A robot's soft foam hand needs something hard inside to hold it on the arm. One piece should serve left and right, 200 a year.

Measure down from the wrist face. The forearm ends in an aluminium tang, 8 mm thick and 16 wide, that reaches 27 mm below it, with two M3 threads through its thickness at 8 and 20 mm. The screws come in from the palm side through holes in the foam.

The foam is bonded round the core. The palm is an oval 42 mm thick and 44 wide at the wrist, 28 thick and 67 wide at 80 mm; keep at least 4 mm of foam everywhere.

Worst case, the robot falls and puts its full weight, 430 N, sideways on the knuckles, 82 mm below the wrist face. Hands are torn in use, so changing one should take two screws.

Foam alone would tear off the tang, so the core has to spread the load. It is 75 mm long and ends just short of the knuckles. From 26 x 32 mm at the wrist it tapers to 14 x 28, with rounded corners that don't cut into the foam. About 4.6 mm of foam stays at its corners by the wrist, and more elsewhere.

The pocket for the tang is 8.2 x 16.2 mm and 27.3 deep. Just below it the core is solid, about 21.6 x 30.6 mm. There the fall gives 430 x 55 = 24 N m and, with the rounded corners, 12 MPa, which PA12 carries with a wide margin, and metal would only add weight at the end of the arm. With a blind pocket and 200 a year, printing is the simplest way to make it.

Two M3 heads sink from the palm side onto 3.9 mm of nylon, clear of the foam. The core is symmetrical but for these holes, so turned half round it fits the other arm.

CAD program (FreeCAD, mm):

```python
"""Hand core. It carries the soft hand on the forearm's tang. Z points up from the elbow's axis, so the wrist face lies at z = -195; the palm side is -X, as on the left arm."""

import math
import FreeCAD as App
import Part
from FreeCAD import Vector

RIGHT = Vector(-1, 0, 0)
FOREARM = 195
SEAM = 0.3
TANG_T = 8
SPAR_HALF = 8
SPAR_END = -222
HAND_SCREWS = ((0, -203), (0, -215))
HAND_SCREW_X = -8
HAND_CORE = ((-FOREARM, 13, 16, 9), (-270, 7, 14, 6))  # z, half thickness, half width and corner of the hard core in the soft hand
CLEAR = {2: 2.4, 3: 3.4, 4: 4.5, 5: 5.5, 6: 6.6, 8: 9}
SINK = {2: 5, 3: 6.5, 4: 8, 5: 9.5, 6: 11, 8: 15}


def window(z, x, y, radius):
    """A rounded rectangle at height z, from its half sizes and corner radius."""
    u, v = x - radius, y - radius
    arcs = []
    for k, (cx, cy) in enumerate([(u, v), (-u, v), (-u, -v), (u, -v)]):
        angles = [math.radians(90 * k + a) for a in (0, 45, 90)]
        arcs.append(Part.Arc(*[Vector(cx + radius * math.cos(a), cy + radius * math.sin(a), z) for a in angles]))
    edges = []
    for arc, following in zip(arcs, arcs[1:] + arcs[:1]):
        edges.append(arc.toShape())
        edges.append(Part.LineSegment(arc.EndPoint, following.StartPoint).toShape())
    return Part.Wire(edges)


def counterbored(seat, way, d, grip, sink):
    """Holes for cap screws whose heads bear on the plane seat."""
    start = seat + way * sink
    return [
        Part.makeCylinder(SINK[d] / 2, sink, start, way * -1),
        Part.makeCylinder(CLEAR[d] / 2, sink + grip, start, way * -1),
    ]


def spar_socket():
    x, y = TANG_T / 2 + 0.1, SPAR_HALF + 0.1
    bottom = SPAR_END - SEAM
    return Part.makeBox(2 * x, 2 * y, -bottom, Vector(-x, -y, bottom))


def hand_socket():
    return Part.makeLoft([window(*section) for section in HAND_CORE], True)


core = hand_socket().cut(spar_socket())
for y, z in HAND_SCREWS:
    for hole in counterbored(Vector(HAND_SCREW_X, y, z), RIGHT, 3, 4, 10):
        core = core.cut(hole)

result = core
Part.show(result)
```
